This piece joins a robot's forearm tube to the first wrist housing. Heights are from the housing's port face, positive toward the tube.

- Housing: a bore of 67 mm diameter, 8.5 mm deep. Eight M3 × 8 countersunk screws come in radially at −4.25 mm, every 45°, except that the one at 0° stands at 5°. The joint needs a seal with 1 mm O-ring cord. A rubber band, stretched round the housing over the screws' heads, seals their holes.
- Tube: 75 mm outside, bored to 66 mm for 36 mm, with its end at +1 mm. It is to be bonded with a gap of 0.1 mm.
- Two 5 mm pins, 8 mm long, are pressed through the tube flush with its outside, at +13 mm and ±25°.
- Plugged wires pass through the middle.
- Worst load is 50 N m of bending and 36 N m of twist.
- IP54; 1,500 a year.

Two spigots back to back, with a thin collar between them, make a purely round part. It is turned from 6061 tube, then drilled and tapped in a jig.

The housing side is 66.92 mm in diameter and 8.2 mm long, so it stops short of the bore's floor. A groove near the shoulder squeezes the O-ring by a fifth. The wall there is 7 mm, enough thread for the M3 screws.

The tube side is 65.8 mm in diameter and 35 mm long, which gives 7,200 mm² of bond. Twist loads it with 36,000 / 32.9 / 7,200 = 0.15 MPa. Should the bond fail, the two pins alone carry 550 N each, or 28 MPa in shear. Their holes are 5.02 mm, as the tube does the gripping.

The collar is 1 mm thick and as wide as the tube, so it sets the tube's end. The 53 mm bore lets the plugs through.

The model, in FreeCAD:

```python
"""Forearm end."""

import math

import FreeCAD as App
import Part
from FreeCAD import Vector

WRIST_OFFSET = 102.5
LEAD_IN = 0.5
SPIGOT_PLAY = 0.04
ODD_SCREW = 5


class Module:
    """The sizes of one size of joint module."""

    def __init__(self, port, ring, offset, spigot_r, m, radials, cord, dish_r):
        self.port, self.ring, self.offset = port, ring, offset
        self.spigot_r, self.m, self.radials = spigot_r, m, radials
        self.cord, self.dish_r = cord, dish_r
        self.shoulder = self.port - self.offset
        self.spigot_end = self.shoulder - self.ring + 0.3
        self.groove_top, self.groove_w, self.groove_r = self.shoulder - 0.6, 1.4 * self.cord, self.spigot_r - 0.8 * self.cord


SMALL = Module(
    port=50.5, ring=8.5, offset=WRIST_OFFSET,
    spigot_r=33.5, m=3, radials=8, cord=1, dish_r=26.5)
FORE_R = 37.5
FORE_SPIGOT = 35
FORE_SEAT_R = 33
EPOXY = 0.1
FORE_PIN, FORE_PIN_AT, FORE_PINS = (5, 8), 12, (155, 205)  # two cross pins clock and lock each bonded spigot; they are filled and painted over


def spaced(count):
    return [360 * k / count for k in range(count)]


def radials(j):
    return [ODD_SCREW, *spaced(j.radials)[1:]]


def chamfered(points):
    """An outline in which a corner's third number is its chamfer."""
    out = []
    for k, point in enumerate(points):
        for other in (points[k - 1], points[(k + 1) % len(points)]) if len(point) > 2 else ():
            part = point[2] / math.dist(point[:2], other[:2])
            out.append((point[0] + (other[0] - point[0]) * part, point[1] + (other[1] - point[1]) * part))
        if len(point) == 2:
            out.append(point)
    return out


def half(points):
    """The half section of a round piece, from (radius, height) corners."""
    corners = [Vector(r, 0, z) for r, z in chamfered(points)]
    return Part.Face(Part.makePolygon(corners + corners[:1]))


def drilled(r, angles, z, d, depth):
    """Radial holes that start at radius r and run toward the axis."""
    holes = []
    for angle in angles:
        a = math.radians(angle)
        outward = Vector(math.cos(a), math.sin(a), 0)
        holes.append(Part.makeCylinder(d / 2, depth, outward * r + Vector(0, 0, z), outward * -1))
    return holes


def spigot(j, shoulder):
    """Corners of a coupling's spigot with its O-ring groove, from its end to the shoulder."""
    r, top = j.spigot_r - SPIGOT_PLAY, shoulder + j.groove_top - j.shoulder
    return [(r, shoulder + j.spigot_end - j.shoulder, LEAD_IN), (r, top - j.groove_w), (j.groove_r, top - j.groove_w), (j.groove_r, top), (r, top), (r, shoulder)]


FORE_END_PROFILE = [(SMALL.dish_r, SMALL.spigot_end - SMALL.shoulder, LEAD_IN), *spigot(SMALL, 0), (FORE_R, 0), (FORE_R, 1), (FORE_SEAT_R - EPOXY, 1),
                    (FORE_SEAT_R - EPOXY, 1 + FORE_SPIGOT, LEAD_IN), (SMALL.dish_r, 1 + FORE_SPIGOT, LEAD_IN)]
END_PINS = [180 - angle for angle in FORE_PINS]  # this end faces back along the forearm

end = half(FORE_END_PROFILE).revolve(Vector(0, 0, 0), Vector(0, 0, 1), 360)
end = end.cut(drilled(SMALL.spigot_r, radials(SMALL), -SMALL.ring / 2, SMALL.m, SMALL.spigot_r - SMALL.dish_r + 1))
end = end.cut(drilled(FORE_R, END_PINS, 1 + FORE_PIN_AT, FORE_PIN[0] + 0.02, FORE_R - SMALL.dish_r + 1))

result = end
Part.show(result)
```
